- The main tube of a skid under one foot of a stepping trainer. It lies in one plane and links the skid's four feet, its cross beam and its foot platform.
- Datum: midway between the two inner feet. u runs outward in the plane, y fore and aft.
- Inner feet at u = 0, y = ±278; outer feet at u = 220, y = ±376. Each foot is on a flat bar welded below.
- A 25 mm beam along u = 110 is welded in at y = ±327.
- Three platform bearers, at y = −170, −34 and 34, need support somewhere between u = −50 and −15.
- The other skid moves beyond u = −100; keep 40 mm clear of that line.
- Design load: 465 N upward at one inner foot, held at the beam.
- Chrome-plated with the whole skid; 400 a year.

Each pair of feet and the beam's end lie on one straight line, splayed 24° outward. So the rail can be a single tube with two straight arms and a straight inner side, and only two bends.

The load acts 120 mm along the arm from the beam: 465 × 120 = 56 N·m. Tube of 14 × 2 mm has a modulus of 199 mm³ and sees 281 MPa. That is why it is S355; mild steel would yield. The bearers relieve it somewhat, but I don't count on them.

The inner side runs at u = −26, where it carries the bearers' ends and stays well clear of the other skid. Both bends turn 66° on a 40 mm radius, nearly three times the tube's diameter, so one tool makes both. The arms measure 282 mm from the bends' corners to their open ends. Each has a tapped M4 vent for the plating bath, which a screw closes afterwards.

The part in CadQuery (millimetres):

```python
"""Skid rail.

The origin is the middle of the inner side, at u = -26, so the solid's x is u + 26.
SKID_X, ARM_VENT_X and the x of skid_y count from the trainer's middle, at u = -100.
"""

from math import cos, radians, sin, tan
import cadquery as cq

TUBE_WALL = 2
STOUT_D = 14
STOUT_BORE = STOUT_D - 2 * TUBE_WALL
SKID_X, SKID_HALF, SKID_ARM, SPLAY, SKID_BEND = 74, 266, 282, 24, 40
ARM_VENT_X = 255


def skid_y(x):
    """Where the splayed arm of a skid rail passes x."""
    return SKID_HALF + (x - SKID_X) * tan(radians(SPLAY))


along, out = cos(radians(SPLAY)), sin(radians(SPLAY))
lead = SKID_BEND * tan(radians(45 - SPLAY / 2))
start = (SKID_ARM * along, SKID_HALF + SKID_ARM * out)
bend = (lead * along, SKID_HALF + lead * out)

SKID_PATH = (
    cq.Workplane("XY")
    .moveTo(*start)
    .lineTo(*bend)
    .tangentArcPoint((0, SKID_HALF - lead), relative=False)
    .lineTo(0, lead - SKID_HALF)
    .tangentArcPoint((bend[0], -bend[1]), relative=False)
    .lineTo(start[0], -start[1])
    .wire()
)
ARM_VENTS = [(ARM_VENT_X - SKID_X, way * skid_y(ARM_VENT_X)) for way in (1, -1)]

rail = (
    cq.Workplane(cq.Plane(origin=(*start, 0), xDir=(0, 0, -1), normal=(-along, -out, 0)))
    .circle(STOUT_D / 2)
    .circle(STOUT_BORE / 2)
    .sweep(SKID_PATH)
)
vents = cq.Workplane("XY").pushPoints(ARM_VENTS).circle(4 / 2).extrude(STOUT_D)  # M4

result = rail.cut(vents)
```
